On top of a telescopic arm's fixed section, this part holds the first extension cylinder by its gland; 12 are needed a year. Measured from the section's axis, the roof has two 30° slopes that would meet 215 mm up, were the ridge not rounded to a 33 mm radius, and end 154 mm to each side, and the cylinder lies 66 mm to the left and 275 mm up, with a 60 mm threaded neck, a 94 mm barrel behind and 80 mm nuts in front; a second 94 mm barrel slides past at the same height, 66 mm to the right. The cylinder pushes back with up to 121 kN and, as it draws in, pulls forward with up to 82 kN. Two 10 mm gussets, 100 mm high, stand on the roof behind the part and are welded to it, starting 7 and 117 mm left of the axis.

The second barrel leaves only the left half of the roof free, so the bridge is a half plate, from 5 to 137 mm left of the axis. That keeps it 24 mm from the passing barrel and lets its edges overlap both gussets.

It is laser cut from 25 mm S355 and welded to the roof; its foot is cut to the 30° slope. The rounded ridge leaves a gap of up to 2.6 mm under the inner 12 mm of the foot, which the weld fills. Standing alone it would fail: the neck lies 98 mm above the roof, and 121 kN × 98 mm / 13,750 mm³ is 862 MPa. With a gusset near each edge, most of the push goes into the gussets as pressure, and the plate mainly spans the 100 mm between them. The outer gusset ends 28 mm below the neck's middle, so the plate still bends there, which needs a load test. The forward pull would lift the plate off the gussets, and its foot alone would then see 82 kN × 98 mm / 13,750 mm³, or 584 MPa. So both gussets are welded to its back over their full height, the inner one with a bevelled seam kept flush, as the barrel lies 2 mm from it; the load test must pull as well as push.

The hole is 61 mm, 1 mm more than the neck, so that the cylinder can settle in line. The top ends at 335 mm, 20 mm above the nuts, with 50 mm corners.

The part in CadQuery (millimetres):

```python
"""Root bridge, drawn lying flat: from the section's axis X runs to the left and Y up; Z points forward."""

import math
import cadquery as cq

ROOT_W, ROOT_H, FACET = 308, 430, 30
COLLAR_TOPS = (335, 335, 465, 465, 455)
BRIDGE_T = 25
STAGE_RAMS = [(66, 275), (-66, 275), (-48, 410), (48, 410)]  # (x, y) of each stage's cylinder
STAGE_NECK = 60

k = 0

half, ridge = ROOT_W / 2, ROOT_H / 2
slope = math.tan(math.radians(FACET))
foot = (half - 17, ridge - (half - 17) * slope)

piece = (
    cq.Workplane("XY")
    .polyline([(5, ridge - 5 * slope), foot, (foot[0], COLLAR_TOPS[k]), (5, COLLAR_TOPS[k])])
    .close()
    .extrude(BRIDGE_T)
    .edges("|Z")
    .edges(">Y")
    .fillet(50)
    .faces(">Z")
    .workplane(origin=(*STAGE_RAMS[k], 0))
    .hole(STAGE_NECK + 1)
)

result = piece
```
